Three cam strips on a robot's fixed neck tell a switch on the turning frame where the robot points, and this piece carries them round one half of the neck, which is 440 mm across; a separate piece covers the other half. Taking the neck's shoulder as zero height, the turning flange begins at 80 mm, the neck has two M6 threads at 38 mm height and 105° apart, and the strips run at 13, 38 and 63 mm on a diameter of 470 mm. Each strip is 14 mm wide, spans 40° and has two M4 screws 30° apart; it must be movable in 15° steps, carries only the push of a sprung plunger, and 2,500 sets are built a year.

The section is the same all the way round, so I extrude it: 15 mm thick, which fills the space between neck and strips, and 76 mm high, which leaves 4 mm under the turning flange. Its outside has six grooves, 4 mm wide and 3 mm deep.

Rolling it to a half circle stretches the outer skin by 7.5 / 227.5 = 3.3%. The 6063 is therefore rolled soft and aged to T6 afterwards. The arc is 178°, which leaves a gap at each seam for the scatter of rolling.

Two countersunk M6 holes keep the screw heads flush, so the switch's middle plunger can pass over them. Six columns of M4 threads, 15° apart and three high, give the steps. All 18 threads lie on the lands between grooves and are 9 mm deep, and their drill points stop short of the inner face. They are cut in a jig after rolling, because bending would pull them out of place.

CAD program (CadQuery, mm):

```python
"""Tapped ring half. z runs up the neck's axis; the neck's shoulder is at z = 170."""

from math import radians, tan
import cadquery as cq

RUN_IN = 3
PITCH = {4: 0.7}
DRILL_POINT = 140
NECK_D = 440
CAM_D, CAM_Z, CAM_TRACKS, CAM_GROOVE, CAM_ARC, CAM_SEAM = 470, (170, 246), 6, (4, 3), 178, -15
PLUNGERS = (-25, 0, 25)
TRIP_HOLES = range(60, 136, 15)


def point_length(d, angle=DRILL_POINT):
    return d / 2 / tan(radians(angle / 2))


def cam_section():
    (z0, z1), (wide, deep), r = CAM_Z, CAM_GROOVE, CAM_D / 2
    tracks = [z0 + (z1 - z0) * (k + 0.5) / CAM_TRACKS for k in range(CAM_TRACKS)]
    return [(NECK_D / 2, z0), (r, z0), *[p for z in tracks for p in ((r, z - wide / 2), (r - deep, z - wide / 2), (r - deep, z + wide / 2), (r, z + wide / 2))], (r, z1), (NECK_D / 2, z1)]


def radial_cutter(profile):
    """A half section (x, r) revolved about the x axis, with x = 0 on the ring's rim at mid height."""
    return (
        cq.Workplane("XY")
        .polyline(profile)
        .close()
        .revolve(360, (0, 0), (1, 0))
        .translate((CAM_D / 2, 0, sum(CAM_Z) / 2))
    )


def make_cam_ring_half():
    half = (
        cq.Workplane("XZ")
        .polyline(cam_section())
        .close()
        .revolve(CAM_ARC, (0, 0), (0, 1))
        .rotate((0, 0, 0), (0, 0, 1), CAM_SEAM + 1)
    )
    screw = radial_cutter([(-20, 0), (-20, 3.3), (-3.42, 3.3), (0, 6.72), (1, 6.72), (1, 0)])
    for angle in (60, 165):
        half = half.cut(screw.rotate((0, 0, 0), (0, 0, 1), CAM_SEAM + angle))
    return half


def tapped(m, depth):
    core, pilot = m - PITCH[m], depth + 3 * PITCH[m]
    return radial_cutter([
        (-pilot - point_length(core), 0),
        (-pilot, core / 2),
        (-depth, core / 2),
        (-depth, m / 2),
        (RUN_IN, m / 2),
        (RUN_IN, 0),
    ])


half = make_cam_ring_half()

# A row of tapped holes under each plunger of the position switch; a dog is set by choosing its holes.
trip_hole = tapped(4, 9)
for angle in TRIP_HOLES:
    for z in PLUNGERS:
        half = half.cut(trip_hole.translate((0, 0, z)).rotate((0, 0, 0), (0, 0, 1), angle))

result = half
```
